In a kiosk's head, a cradle with two sensors must tilt 10 degrees up or down about a level axis, be clamped there, and pass up to 1 W of heat on each side into the steel front; each side needs a support, 600 a year, and one shape should serve both. The cradle is 64 mm across its ears, each with M4 threads on the axis and at a point 15 below and 3 behind it. The front's inner face lies 9.3 ahead of the axis and has M4 studs 15 outside each ear, 8 above and 8 below the axis; the cradle's width may vary by a few tenths.

Each support is an angle folded from 1.5 mm sheet: an ear against the cradle and a 22 mm foot on the front. The material follows from the heat. Over the 24 mm from axis to stud, 42 wide, 1 W costs 0.024 / (138 x 0.000063) = 2.8 K in 5052 aluminium. Steel would cost about 7 K.

The ear has a 4.3 mm pivot hole and a curved slot of the same width, 15.3 mm from it. The slot is cut for 9.4 degrees each way, and the M4 screw's play brings the travel to 10, so the slot's ends are the stops.

A second, mirrored slot lets the same piece be turned round for the other side. The foot's holes are 5.5 on M4 studs. The ear is screwed flat to the cradle first, and the foot then shifts by up to 0.75 mm to suit the cradle's width.

The model, in OpenSCAD:

```openscad
// Sensor yoke. One of two like halves. Each is screwed flat to its ear of the cradle, and the roomy holes in its foot take up the cradle's width.
// The lower curved slot ends the aim; the upper one serves the other hand.
// The origin is on the tilt axis, at the outer face of the cradle's ear; y is up, z points to the back of the head.

$fn = 96;
eps = 0.01;

SHEET = 1.5;  // the yoke's thickness
SKIN = 1.2;  // thickness of the head's front, which the foot lies on
ROOMY_M4 = 5.5;  // under flange nuts, where bends lie between the holes
PIVOT_DEPTH = 10.5;  // behind the head's front
AIM = 10;  // degrees each way
YOKE_H = 42;
YOKE_EAR = 14;
YOKE_FOOT = 22;
YOKE_HOLES = [[15, -8], [15, 8]];  // from the face that the cradle lies on
PIVOT_HOLE = 4.3;
CLAMP_Y = -15;
CLAMP_Z = 3;

base = SKIN - PIVOT_DEPTH;
clamp_r = norm([CLAMP_Y, CLAMP_Z]);
swing = AIM - (PIVOT_HOLE - 4) / 2 / clamp_r * 180 / PI;

function polar(r, angle) = r * [cos(angle), sin(angle)];

// Points along an arc, without its last one.
function arc(centre, r, from, to, steps = $fn / 4) =
    [for (i = [0 : steps - 1]) centre + polar(r, from + (to - from) * i / steps)];

// The section of the folded strip, in x and z.
module fold(t) {
    bend = [2 * t, base + 2 * t];
    polygon(concat(
        [[0, YOKE_EAR]],
        arc(bend, 2 * t, 180, 270),
        [[bend.x, base], [YOKE_FOOT, base], [YOKE_FOOT, base + t]],
        arc(bend, t, 270, 180),
        [[t, bend.y], [t, YOKE_EAR]]
    ));
}

// A slot of that width, curved about the origin.
module slot_arc(r, from, to, width) {
    polygon(concat(
        arc([0, 0], r + width / 2, from, to),
        arc(polar(r, to), width / 2, to, to + 180, $fn / 2),
        arc([0, 0], r - width / 2, to, from),
        arc(polar(r, from), width / 2, from + 180, from + 360, $fn / 2)
    ));
}

difference() {
    rotate([90, 0, 0])
        linear_extrude(YOKE_H, center = true)
            fold(SHEET);

    for (p = YOKE_HOLES)
        translate([p.x, p.y, base - eps])
            cylinder(d = ROOMY_M4, h = SHEET + 2 * eps);

    translate([-eps, 0, 0])
        rotate([90, 0, 90])
            linear_extrude(SHEET + 2 * eps) {
                circle(d = PIVOT_HOLE);
                for (y = [CLAMP_Y, -CLAMP_Y]) {
                    angle = atan2(CLAMP_Z, y);
                    slot_arc(clamp_r, angle - swing, angle + swing, PIVOT_HOLE);
                }
            }
}
```
